Outer wall of a low mobile robot; 400 a year. Millimetres: x right, y forward, z above floor. "Both ends" means rear, and half-turned at front.

- Bumpers: outline 545 × 760, corners 80, from z 25.
- Top cover: z 170; over wheels, radius 138 about y 0, z 62.
- Wheels: diameter 160, axle z 80, removed sideways.
- Frame, 1 to 3 inside: M4 at z 50, sides y ±100, ±285, ends x ±184; also sides y 0, z 183.
- Rear: door x −173 to 110, z 42 to 143.5; 22 mm sockets (141, 92), (141, 58.5); 16 mm buttons (176, 99), (176, 69).
- Both ends: stop cup, diameter 62, (145, 144); 5 mm lead hole (120, 38.5).
- Front: charging window 100 × 53 from z 57.
- Corner lights: 16 high, z 149, y ±280 to x ±192.5.
- Aerials: 12 × 70, z 118, right y −122, left y 122.
- Bumper caps: M3, sides y ±251, ±262, z 33.5.

The wall has one outline at every height, so a single strip can form it. I laser-cut about 2.47 m of 2 mm DC01 with all its openings, roll the four 80 mm corners and butt-weld the ends in the middle of the front. The charging window lies there and shortens the weld to 92 mm. A deep-drawn cover would need a press tool that 400 a year does not repay.

The arches have a 90 mm radius about the axle, so a 160 mm wheel comes out with 10 mm around it. Above each arch the strip rises to z = 200, which leaves a band 30 mm high to join front and rear. The screw slot at z 183 takes 4.5 mm of it, so 25.5 mm of metal remains at the narrowest place.

The frame screws pass through slots 10 mm long and 4.5 mm high, because rolling and welding shift the holes lengthwise. Holes of 4.2 mm take pressed-in M3 nuts for the bumper caps. The stop cup reaches above the rim, so its opening is a notch there. Edges that a hand meets are broken by 0.25 mm.

The part in CadQuery (millimetres):

```python
"""Shell."""

import cadquery as cq

WIDTH, LENGTH, CORNER_R = 545, 760, 80
CORNER_X = WIDTH / 2 - CORNER_R
CLEARANCE = 25
SHOULDER_Z = 170
SHELL_T = 2
FIT, SEAM = 0.3, 0.2  # gaps a side: where cut or bent pieces go into each other, and at a weld or glue line
SHEET_BREAK = 0.25
INNER_X, INNER_Y = WIDTH / 2 - SHELL_T, LENGTH / 2 - SHELL_T
HUMP_R, HUMP_Z, ARCH_R = 138, 62, 90
SHELL_SLOT, SHELL_SCREW_Z, HUMP_SCREW_Z = (10, 4.5), 50, 183
END_SCREW_X, SIDE_SCREW_YS = 184, (-285, -100, 100, 285)
LIGHT_Z = 149
LIGHT_H = 16
LIGHT_END_Y = 280
AERIAL_Y = -122
AERIAL_Z = 78
AERIAL_SLOT = (12, 70)
BUMPER_H = 17
BUMPER_END_Y = 298
CAP_SCREWS = (36, 47)
BUMPER_LEAD = (120, 38.5)  # x and z of the bumper's lead
DOOR_X0 = -173
DOOR_X1 = 110
DOOR_Z0 = 42
DOOR_Z1 = 143.5
STOP_X = 145
STOP_Z = 144
WELL_D = 62
STOP_HOLE = 22.3
PORTS = [(141, 92), (141, 58.5)]
BUTTONS = [(176, 99), (176, 69)]
BUTTON_HOLE = 16.3
WHEEL_D = 160
AXLE_Z = WHEEL_D / 2
CONTACT = (38, 30, 4)
CONTACT_X = 25
CONTACT_Z = 78
TAIL_TOP = 26
CONTACT_RIM = 6
CHARGE_WINDOW = (2 * CONTACT_X + CONTACT[0] + 2 * CONTACT_RIM, CONTACT[1] / 2 + TAIL_TOP + 2 * CONTACT_RIM, 4)
CLINCH = {3: (4.2, 6.3, 1.5), 4: (5.4, 7.9, 2), 6: (8.7, 11, 4)}  # self-clinching nuts: hole, body and height
SIDES = (1, -1)
CORNERS = [(sx, sy) for sx in SIDES for sy in SIDES]


def shell_as_rolled():
    """One strip of sheet, rolled at the corners and butt welded at the front."""
    height = HUMP_Z + HUMP_R - CLEARANCE + 1
    base = cq.Workplane("XY", origin=(0, 0, CLEARANCE))
    inside = base.rect(2 * INNER_X, 2 * INNER_Y).extrude(height).edges("|Z").fillet(CORNER_R - SHELL_T)
    shell = base.rect(WIDTH, LENGTH).extrude(height).edges("|Z").fillet(CORNER_R).cut(inside)

    hump = cq.Workplane("YZ", origin=(-WIDTH, 0, HUMP_Z)).circle(HUMP_R).extrude(2 * WIDTH)
    arch = cq.Workplane("YZ", origin=(-WIDTH, 0, AXLE_Z)).circle(ARCH_R).extrude(2 * WIDTH)
    outline = (
        cq.Workplane("YZ", origin=(-WIDTH, 0, 0))
        .rect(LENGTH + 2, 2 * SHOULDER_Z)
        .extrude(2 * WIDTH)
        .union(hump)
    )
    shell = shell.intersect(outline).cut(arch)

    for s in SIDES:
        side_holes = (
            cq.Workplane(cq.Plane((s * INNER_X, 0, 0), (0, s, 0), (s, 0, 0)))
            .pushPoints([(y, SHELL_SCREW_Z) for y in SIDE_SCREW_YS] + [(0, HUMP_SCREW_Z)])
            .slot2D(*SHELL_SLOT)
            .pushPoints([(e * (BUMPER_END_Y - y), CLEARANCE + BUMPER_H / 2) for y in CAP_SCREWS for e in SIDES])
            .circle(CLINCH[3][0] / 2)
            .extrude(SHELL_T)
        )
        aerial = (
            cq.Workplane(origin=(s * INNER_X, s * AERIAL_Y, AERIAL_Z + 5 + AERIAL_SLOT[1] / 2))
            .box(4 * SHELL_T, *AERIAL_SLOT)
            .edges("|X")
            .fillet(2)
        )
        end_holes = (
            cq.Workplane(cq.Plane((0, -s * INNER_Y, 0), (s, 0, 0), (0, -s, 0)))
            .pushPoints([(END_SCREW_X, SHELL_SCREW_Z), (-END_SCREW_X, SHELL_SCREW_Z)])
            .slot2D(*SHELL_SLOT)
            .pushPoints([(STOP_X, STOP_Z)])
            .circle(WELL_D / 2 + SEAM)
            .pushPoints([BUMPER_LEAD])
            .circle(2.5)
            .extrude(SHELL_T)
        )
        shell = shell.cut(side_holes).cut(aerial).cut(end_holes)

    for sx, sy in CORNERS:
        light = (
            cq.Workplane("YZ", origin=(sx * CORNER_X, sy * (LIGHT_END_Y + 60), LIGHT_Z))
            .slot2D(120, LIGHT_H)
            .extrude(sx * (CORNER_R + 1))
        )
        shell = shell.cut(light)

    door = (
        cq.Workplane(origin=((DOOR_X0 + DOOR_X1) / 2, -INNER_Y, (DOOR_Z0 + DOOR_Z1) / 2))
        .box(DOOR_X1 - DOOR_X0, 4 * SHELL_T, DOOR_Z1 - DOOR_Z0)
        .edges("|Y")
        .fillet(4)
    )
    front_holes = (
        cq.Workplane("XZ", origin=(0, -INNER_Y, 0))
        .pushPoints(PORTS)
        .circle(STOP_HOLE / 2)
        .pushPoints(BUTTONS)
        .circle(BUTTON_HOLE / 2)
        .extrude(SHELL_T)
    )
    # window of the charging contacts
    width, tall, radius = CHARGE_WINDOW
    window = (
        cq.Workplane(origin=(0, INNER_Y, CONTACT_Z - CONTACT[1] / 2 - CONTACT_RIM + tall / 2))
        .box(width, 4 * SHELL_T, tall)
        .edges("|Y")
        .fillet(radius)
    )
    return shell.cut(door).cut(front_holes).cut(window)


def shell_edges(shell):
    """Those that a hand meets: both rims, and from outside the arches, the humps and the openings that no lens, well or button fills."""
    rims = shell.faces("|Z").filter(lambda face: round(face.Center().z, 1) in (CLEARANCE, SHOULDER_Z))
    walls = shell.faces("<X or >X or <Y or >Y").vals()
    openings = [wire for wall in walls for wire in wall.innerWires() if wire.Length() > 2 * AERIAL_SLOT[1]]
    arcs = [
        edge
        for wall in walls
        for edge in wall.Edges()
        if edge.geomType() == "CIRCLE" and round(edge.radius()) in (ARCH_R, HUMP_R)
    ]
    return arcs + [edge for loop in rims.vals() + openings for edge in loop.Edges() if edge.Length() > SHELL_T + FIT]


shell = shell_as_rolled()
result = shell.newObject(shell_edges(shell)).chamfer(SHEET_BREAK)
```
